At each end of a fuel cell stack, one conductor gathers the current of the whole cell area and brings it out sideways to a cable lug.

Datum is the centre of the cell area, with the terminal toward -x.
- Cell area: 122 mm in x by 236 mm in y, pressed on it with about 1 MPa.
- Current: 440 A continuous.
- Terminal: M10 bolt at x = -106 mm, for a DIN 46235 lug of up to 240 mm² that lies flat on the conductor.
- Two M3 inserts in the plastic base below, at x = -106, y = ±14.5 mm, hold it down. Nothing may stand up under the lug.
- Two earthed straps cross its way, with edges at y = ±28.5 mm; keep 5.5 mm clear of them.
- It lies in an insulator 8 mm thick that must keep at least 3 mm behind it.

Flat sheet is enough, since field and terminal lie in one plane. The outline is laser cut, so no tool is needed for 1,000 a year.

The plate is 124 x 240 mm and covers the cell area with 1 to 2 mm to spare on each side. The tab could be 46 mm wide between the straps; I take 42 mm, which leaves 7.5 mm each side. In 3.04 mm copper that gives 128 mm² and 3.45 A/mm². From field to bolt it loses about 1.2 W. The insulator, cored at its back, keeps at least 3 mm of plastic behind it.

The tab ends 21 mm beyond the bolt, so the lug rests on a full pad round a 10.5 mm hole. The M3 holes are countersunk to 7 mm and the screw heads sit just below the surface.

Corners have a 3 mm radius. Silver plating keeps both pressed contacts, at the cells and at the lug, low in resistance.

The part in FreeCAD (millimetres):

```python
"""Collector."""

import FreeCAD as App
import Part
from FreeCAD import Vector

EDGE_HOLE = 3.4
ACTIVE_W = 122
DUCT_L = 240
COLLECTOR_W, COLLECTOR_L, COLLECTOR_T = ACTIVE_W + 2, DUCT_L, 3.04
TAB_W, TAB_END, TERMINAL_X, TERMINAL_HOLE = 42, 21, 106, 10.5  # pad for a cable lug M10, DIN 46235, of 120 to 240 mm2; 7.5 clear of the straps
PAD_SCREW_PITCH = 29
PAD_SINK_D = 7

plate = Part.makeBox(COLLECTOR_W, COLLECTOR_L, COLLECTOR_T, Vector(-COLLECTOR_W / 2, -COLLECTOR_L / 2, 0))
tab = Part.makeBox(TERMINAL_X + TAB_END, TAB_W, COLLECTOR_T, Vector(-TERMINAL_X - TAB_END, -TAB_W / 2, 0))
collector = plate.fuse(tab).removeSplitter()
collector = collector.makeFillet(3, [e for e in collector.Edges if e.BoundBox.ZLength > COLLECTOR_T / 2])

collector = collector.cut(Part.makeCylinder(TERMINAL_HOLE / 2, COLLECTOR_T + 2, Vector(-TERMINAL_X, 0, -1)))
for y in (-PAD_SCREW_PITCH / 2, PAD_SCREW_PITCH / 2):
    hole = Part.makeCylinder(EDGE_HOLE / 2, COLLECTOR_T + 2, Vector(-TERMINAL_X, y, -1))
    # 90 degree countersink: as deep to its tip as its radius
    sink = Part.makeCone(0, PAD_SINK_D / 2, PAD_SINK_D / 2, Vector(-TERMINAL_X, y, COLLECTOR_T - PAD_SINK_D / 2))
    collector = collector.cut(hole).cut(sink)

result = collector
Part.show(result)
```
